- Rear half of a robot joint's case: holds the motor's stator and the carrier of its rear bearing.
- Datum: the joint with the gear case, z = 0, rear toward +z (mm).
- Gear case: 47 square, M3 threads at (±19, ±19), centring collar 42.46 across and 3.5 high. Gear 40 across up to z 8.5.
- Stator: 40 across, z 13.8 to 21.8; windings 37 across stand out 3.6 at each end. It goes in from the front. Rotor gap 0.4.
- Bearing carrier: spigot 29.98, flange 38 across resting at z 29.5; M2 screws at radius 17, at 0, 90, 120, 240 and 270°.
- Five leads at 180°, 16 to 18 out; a brake tongue 12.6 wide reaches 15.5.
- Cap: 47 across from z 31, recess 45 across and 1 deep; two M1.6 screws at radius 21, at 90 and 270°.
- Carries 0.16 N m, 20 N of thrust and the motor's heat. 400 a year.

The rotor runs 0.4 mm from the stator, so collar seat, stator seat and carrier bore must share one axis. All three are turned, from aluminium 6061-T6 bar, which also leads the motor's heat outward.

From the front the bore steps down: 42.5 mm for the collar, 40.6 past the gear, 40.05 for the stator, then 38.4. This last step is the shoulder that sets the stator's depth. Around the stator the wall is 3.5 mm.

A rear wall, also 3.5 mm thick, has a 30 mm bore for the carrier and five M2 threads. A milled notch, 13 mm wide, clears the leads and the brake's tongue.

At the front the body widens to a 47 mm square flange, 3.5 thick. Its M3 counterbores are 1.8 deep, so button heads sit below the surface. A 44.96 mm land centres the cap. The side also has an M3 hole, which a set screw blanks.

The model, in FreeCAD:

```python
"""Red motor housing. Here z counts from the robot joint's output face, so the brief's z = 0, where the gear case meets this part, is z = 24."""

import math
import FreeCAD as App
import Part
from FreeCAD import Vector

BODY = 47  # body, cap and square flange
CORNER = 4.5
Z_SPLIT = 24
Z_BODY = 27.5
Z_CAP = 55
PLAY = 0.04  # comes off the land that centres the cap
LEAD_IN = 0.3
CORNER_SCREW = (19, 19)
CORNER_SINK = 1.8
Z_BLANK = 31  # a blanked M3 hole in the side
CAP_SCREW_R = 21
GEAR_L = 25.8
CUP_L = 14.5
Z_CUP = 11
Z_HUB = Z_CUP + GEAR_L
Z_SPLINE = Z_CUP + CUP_L
COLLAR_D, Z_COLLAR = 42.5, Z_SPLINE + 2
STATOR_OD = 40
STACK = 8
ROTOR_L = 9
Z_ROTOR = Z_HUB + 0.5
Z_STACK = Z_ROTOR + (ROTOR_L - STACK) / 2
Z_WALL, WALL_BORE, Z_LEDGE, LEDGE_D = 50, 30, 53.5, 38.5  # the housing's rear wall
Z_LAND, LAND_D = 56, 45
PLATE_T = 1.3
PLATE_R = 17
POST_H = 4.2
PLATE_ANGLES, BOARD_ANGLES = (90, 270), (0, 120, 240)
Z_RIM = Z_LEDGE + PLATE_T
NOTCH_X, NOTCH_W, NOTCH_R = (-18.6, -10), 13, 2.5  # the leads pass the wall here
Z_BOARD = Z_RIM + POST_H
CAP_TAP = (1.6, 5, 6)
CLEAR = {1.6: 1.8, 2: 2.4, 2.5: 2.9, 3: 3.4, 4: 4.5, 5: 5.5}  # clearance holes
SINK = {1.6: 3.3, 2.5: 4.8, 3: 6, 5: 9}  # counterbores
PITCH = {1.6: 0.35, 2: 0.4, 2.5: 0.45, 3: 0.5, 4: 0.7, 5: 0.8, 6: 1}


def polar(r, angles):
    return [(r * math.cos(math.radians(a)), r * math.sin(math.radians(a))) for a in angles]


def pinwheel(x, y):
    return [(x, y), (-y, x), (-x, -y), (y, -x)]


CORNER_HOLES = pinwheel(*CORNER_SCREW)
CAP_HOLES = polar(CAP_SCREW_R, (90, 270))
PLATE_HOLES, BOARD_HOLES = (polar(PLATE_R, a) for a in (PLATE_ANGLES, BOARD_ANGLES))
C = LEAD_IN
MOTOR_HOUSING_OUT = [(BODY, Z_BODY), (BODY, Z_CAP), (LAND_D - PLAY, Z_CAP), (LAND_D - PLAY, Z_LAND, 0.2)]
MOTOR_HOUSING_FRONT = [(COLLAR_D, Z_SPLIT, C), (COLLAR_D, Z_COLLAR + 0.3), (40.6, Z_COLLAR + 0.3), (40.6, Z_STACK - 1), (STATOR_OD + 0.05, Z_STACK - 0.3),
                       (STATOR_OD + 0.05, Z_STACK + STACK), (38.4, Z_STACK + STACK), (38.4, Z_WALL), (WALL_BORE, Z_WALL)]
MOTOR_HOUSING_BACK = [(WALL_BORE, Z_LEDGE, C), (LEDGE_D, Z_LEDGE), (LEDGE_D, Z_LAND)]


def outline(points):
    """A closed outline of (diameter, z[, chamfer]) as (radius, z), with its chamfers cut."""
    flat = [Vector(p[0] / 2, 0, p[1]) for p in points]
    out = []
    for k, p in enumerate(points):
        ways = [(flat[j % len(flat)] - flat[k]).normalize() * p[2] for j in (k - 1, k + 1)] if len(p) > 2 else [Vector()]
        out += [flat[k] + w for w in ways]
    return out + out[:1]


def section(outside, inside):
    """Half section of a turned piece."""
    return Part.Face(Part.makePolygon(outline(outside + inside[::-1])))


def rounded_block(length, width, height, radius, corner):
    """A box from its low corner, with its upright edges rounded."""
    box = Part.makeBox(length, width, height, corner)
    upright = [e for e in box.Edges if e.BoundBox.ZLength > height / 2]
    return box.makeFillet(radius, upright)


def holes(piece, places, z, d, depth, point=False):
    """The piece with holes from the face at z downward."""
    for x, y in places:
        tool = Part.makeCylinder(d / 2, depth, Vector(x, y, z - depth))
        if point:
            tip = 0.3 * d
            tool = tool.fuse(Part.makeCone(0, d / 2, tip, Vector(x, y, z - depth - tip)))
        piece = piece.cut(tool)
    return piece


def tapped(piece, places, z, d, depth, drilled):
    """The piece with blind tapped holes."""
    piece = holes(piece, places, z, d, depth)
    return holes(piece, places, z, d - PITCH[d], drilled, point=True)


def lead_notch(z, outer):
    """The room for the leads beside the brake, from z upward and from x = outer inward."""
    return rounded_block(NOTCH_X[1] - outer, NOTCH_W, Z_BOARD - z, NOTCH_R, Vector(outer, -NOTCH_W / 2, z))


flange = rounded_block(BODY, BODY, Z_BODY - Z_SPLIT, CORNER, Vector(-BODY / 2, -BODY / 2, Z_SPLIT))
flange = flange.cut(Part.makeCylinder(BODY / 2 - 1, Z_BODY - Z_SPLIT, Vector(0, 0, Z_SPLIT)))
profile = section([(BODY - 1, Z_SPLIT), (BODY - 1, Z_BODY)] + MOTOR_HOUSING_OUT, MOTOR_HOUSING_FRONT + MOTOR_HOUSING_BACK)
part = flange.fuse(profile.revolve(Vector(0, 0, 0), Vector(0, 0, 1), 360)).removeSplitter()
part = holes(part, CORNER_HOLES, Z_BODY, CLEAR[3], Z_BODY - Z_SPLIT)
part = holes(part, CORNER_HOLES, Z_BODY, SINK[3], CORNER_SINK)
part = holes(part, PLATE_HOLES + BOARD_HOLES, Z_LEDGE, 2, Z_LEDGE - Z_WALL)
part = part.cut(lead_notch(Z_WALL, NOTCH_X[0]))
part = tapped(part, CAP_HOLES, Z_LAND, *CAP_TAP)
part = part.cut(Part.makeCylinder(1.5, 5, Vector(0, BODY / 2 + 1, Z_BLANK), Vector(0, -1, 0)))

result = part.removeSplitter()
Part.show(result)
```
